- Packs out a busbar hook made for 10 mm bars, so that a 5 mm bar's front face lies at the same height. The fitter pushes it in and pulls it out by hand.
- Datum: x from the slot's closed end toward its mouth, y from the hook's middle, z up from the jaw face.
- Jaw: 20 mm wide, 8.5 deep; flat to x 4.4, then falling 1 mm to the mouth. Only ledges outside y ±8 carry load. The slot above the jaw is open at both sides, so fingers reach the spacer's ends.
- Pocket between the ledges: 11.7 deep, 16 wide to x 5.5, then necked to 14.2.
- Recess in the pocket's end wall: 4.4 wide, 1.3 deep, 1.7 high from the pocket floor.
- The bar slides in from the mouth and presses down with 29 N, plus up to 100 N when a plug is pulled.
- Indoors, beside live bars; V-0.
- 60,000 a year.

A 5 mm head makes up the missing bar thickness. It rests on the two ledges, where 129 N over 2 × 4.1 × 1.7 mm gives about 9 MPa. Its top repeats the jaw's slope, 1 mm over the last 4.1 mm, so that a thin bar is led in too.

Holding it must need no tool. Two legs, 1.2 mm thick, hang in the pocket, and a ramped bump on each springs past the neck by about 0.5 mm. At 10 mm from the root that strains the leg 1.5 × 1.2 × 0.5 / 10² = 0.9%, and a 1 mm gap behind each leg gives it room to bend. The ramps work both ways, so the spacer also pulls out. A toe 4 mm wide enters the end recess and stops the back from lifting.

Each end has a ridge for the fingers, across the pull; ribs along x, the way the spacer is pulled, would give no edge to pull on. The ridge is 1 mm proud, from x 4.4 to 5.9 and from z 0.5 to 4; there it stays clear of the jaw and below the bar, and still leaves a mould that parts at x 4.4. The block is cored from its hidden face to keep the walls even. Glass-filled V-0 polyamide, injection moulded, suits the load and 60,000 a year.

CAD program (build123d, mm):

```python
"""Spacer. For 5 mm bars; two sprung legs click it into its jaw, and let it pull out. Origin at the slot's end, on the jaw."""

from build123d import *

DRAFT = 0.5
BAR_Z = 32.5
BAR_THICK = 10
SPACER_THICK = 5
BAR_TOP = BAR_Z - 0.3  # of a bar that lies on the jaws
HOOK_HALF, JAW_REACH, JAW_FLAT, JAW_LEAD, JAW_Z, JAW_FLOOR = 10, 8.5, 4.4, 1, BAR_TOP - BAR_THICK, 10.5
X, Y, Z = Plane.YZ, Plane.XZ, Plane.XY  # sketch planes, by the axis that they are square to


def poly(*corners):
    """A closed outline; a corner's third number is its radius."""
    with BuildSketch() as sketch:
        Polygon(*[c[:2] for c in corners], align=None)
        for x, y, radius in (c for c in corners if len(c) == 3):
            fillet(sketch.vertices().sort_by_distance((x, y, 0))[0], radius)
    return sketch.face()


def across_x(side):
    """The way back along the mirror image of half an outline."""
    return [(-x, *rest) for x, *rest in side[::-1]]


def rect(x0, x1, y0, y1, *radius):
    return poly(*[(x, y, *radius) for x, y in ((x0, y0), (x1, y0), (x1, y1), (x0, y1))])


def prism(plane, sketch, start, end, taper=DRAFT):
    """A sketch extruded between two places on the plane's axis; it narrows toward the end."""
    axis = Vector(*map(abs, plane.z_dir))
    with BuildPart() as feature:
        extrude(Pos(axis * start) * plane.location * sketch, end - start, dir=axis)
        if taper and abs(end - start) > 3:
            walls = [face for face in feature.faces() if abs(face.normal_at().dot(axis)) < 0.5]
            draft(walls, Plane(axis * start, z_dir=axis * (end - start)), taper)
    return feature.part


def pad(plane, sketches, start, end, taper=DRAFT, both=False, mode=Mode.ADD):
    """Extrudes sketches onto the piece in hand; both: mirrored to the other side too."""
    solids = [prism(plane, s, start, end, taper) for s in (sketches if isinstance(sketches, list) else [sketches])]
    add(solids + [s.mirror(Y) for s in solids if both], mode=mode)


def cut(*feature, **words):
    pad(*feature, **words, mode=Mode.SUBTRACT)


def jaw_ramp():
    """It wedges the bar up against its contact."""
    return poly((JAW_FLAT, 0), (JAW_REACH, -JAW_LEAD), (JAW_REACH, 0))


low = JAW_FLOOR - JAW_Z + 0.1
side = [(4.6, low), (4.6, 0), (5.6, 0), (5.6, low), (6.8, low), (6.8, 0), (9.7, 0), (9.7, SPACER_THICK, 0.8)]
with BuildPart() as spacer:
    for end in (0.3, JAW_REACH):
        pad(X, poly(*side, *across_x(side)), JAW_FLAT, end)
    cut(Y, Pos(0, SPACER_THICK) * jaw_ramp(), -HOOK_HALF, HOOK_HALF, 0)
    pad(X, rect(9.5, 10.7, 0.5, 4), JAW_FLAT, JAW_FLAT + 1.5, both=True)  # a ridge across the pull, for the fingers
    # Cores, detents, and a toe that keeps it down
    cut(X, [rect(0.7, 3.4, low + 1.5, SPACER_THICK - 2), rect(4.8, 8.2, 1.5, SPACER_THICK - 1.7)], 0.3, 6.5, both=True)
    pad(Z, poly((2.4, 6.6), (4.1, 7.5), (4.6, 7.5), (6.2, 6.6)), low + 0.1, low + 3, both=True)
    pad(X, rect(-2, 2, low + 0.1, low + 1.4), 0.5, -1.1)

result = spacer.part
```
